- The part holds an exercise bike's sliding saddle post and leans back 18 degrees from upright.
- Datum: the centre of its foot, on its axis; heights run along the axis.
- Foot: rests on a main tube that slopes up and forwards at 45 degrees; it isn't welded there.
- Sides: two frame plates, 40 mm apart, are welded to its flanks.
- Post: a six-sided tube, 56 mm fore and aft and 30 mm wide, with a plastic guide on its foot.
- Top: 369 mm up and level with the floor. A plastic collar plugs in 25 mm deep; its 6 mm barb snaps out to the left, 28 mm ahead of the axis and 344 mm up.
- Height pin: 16 mm thick, enters square from the rear at 296 mm, in a boss welded outside.
- Load: 1,570 N down, up to 345 mm behind the datum.
- 3,000 a year, indoors.

The load sits well behind the foot, so the tube needs depth fore and aft, while the plates fix its width at 40 mm. A flat-oval tube, 100 x 40 x 2 mm in mild steel, suits both. Even with the full lever to the foot it would take only 1,570 × 345 / 10,070 = 54 MPa, and the side plates hold it higher up, where the lever is shorter. Its 96 x 36 mm inside also leaves room round the post for plastic guides.

Both ends are plain saw cuts. The foot is mitred 27 degrees off square to lie on the main tube, and the top 18 degrees, so that it comes out level.

Two holes are drilled. The one for the pin is 16.5 mm, slightly larger than the pin, so that the boss guides it and not the thin wall. The barb's hole is 6.5 mm and goes through the left flank only. The tube is then welded in and painted.

The part in FreeCAD (millimetres):

```python
"""Seat tube. Z runs up its axis from an origin 335 mm below the centre of its foot; X points ahead."""

import FreeCAD as App
import Part
from FreeCAD import Vector
from math import cos, radians, sin, tan

RAKE = 18
MAIN_LEAN = 45
OVAL = (100, 40)
TUBE_WALL = 2
CRANK_Z = 308
SEAT_N = 68
SEAT_TOP = 704
PIN_UP = 631
NUB_D, NUB_Z, COLLAR_NUB_X = 6, 16, 28
PIN_BODY = 16


def slope(angle):
    return tan(radians(angle))


def oval_bar(length, width, z, height):
    r = width / 2
    a = length / 2 - r
    wire = Part.Wire([
        Part.LineSegment(Vector(-a, -r, z), Vector(a, -r, z)).toShape(),
        Part.Arc(Vector(a, -r, z), Vector(a + r, 0, z), Vector(a, r, z)).toShape(),
        Part.LineSegment(Vector(a, r, z), Vector(-a, r, z)).toShape(),
        Part.Arc(Vector(-a, r, z), Vector(-a - r, 0, z), Vector(-a, -r, z)).toShape(),
    ])
    return Part.Face(wire).extrude(Vector(0, 0, height))


SKEW = 90 - MAIN_LEAN - RAKE  # how far the main tube is off square to the seat tube
NOSE, FLANK = OVAL[0] / 2, OVAL[1] / 2
SEAT_FOOT = (CRANK_Z * sin(radians(MAIN_LEAN)) + NOSE) / cos(radians(SKEW)) + SEAT_N * slope(SKEW)
COLLAR_NUB_Z = -NUB_Z - COLLAR_NUB_X * slope(RAKE)

SEAT_SAW = [
    Vector(x, 60, z + x * slope(mitre))
    for x, z, mitre in (
        (-55, SEAT_FOOT, SKEW),
        (55, SEAT_FOOT, SKEW),
        (55, SEAT_TOP, -RAKE),
        (-55, SEAT_TOP, -RAKE),
    )
]

foot, height = SEAT_FOOT - 80, SEAT_TOP - SEAT_FOOT + 160
tube = oval_bar(OVAL[0], OVAL[1], foot, height).cut(
    oval_bar(OVAL[0] - 2 * TUBE_WALL, OVAL[1] - 2 * TUBE_WALL, foot, height)
)
mitres = Part.Face(Part.makePolygon(SEAT_SAW + SEAT_SAW[:1])).extrude(Vector(0, -120, 0))

pin_hole = Part.makeCylinder((PIN_BODY + 0.5) / 2, 12, Vector(-NOSE, 0, PIN_UP), Vector(1, 0, 0))
collar_hole = Part.makeCylinder(
    (NUB_D + 0.5) / 2, 5, Vector(COLLAR_NUB_X, FLANK, SEAT_TOP + COLLAR_NUB_Z), Vector(0, -1, 0)
)

result = tube.common(mitres).cut(pin_hole).cut(collar_hole)
Part.show(result)
```
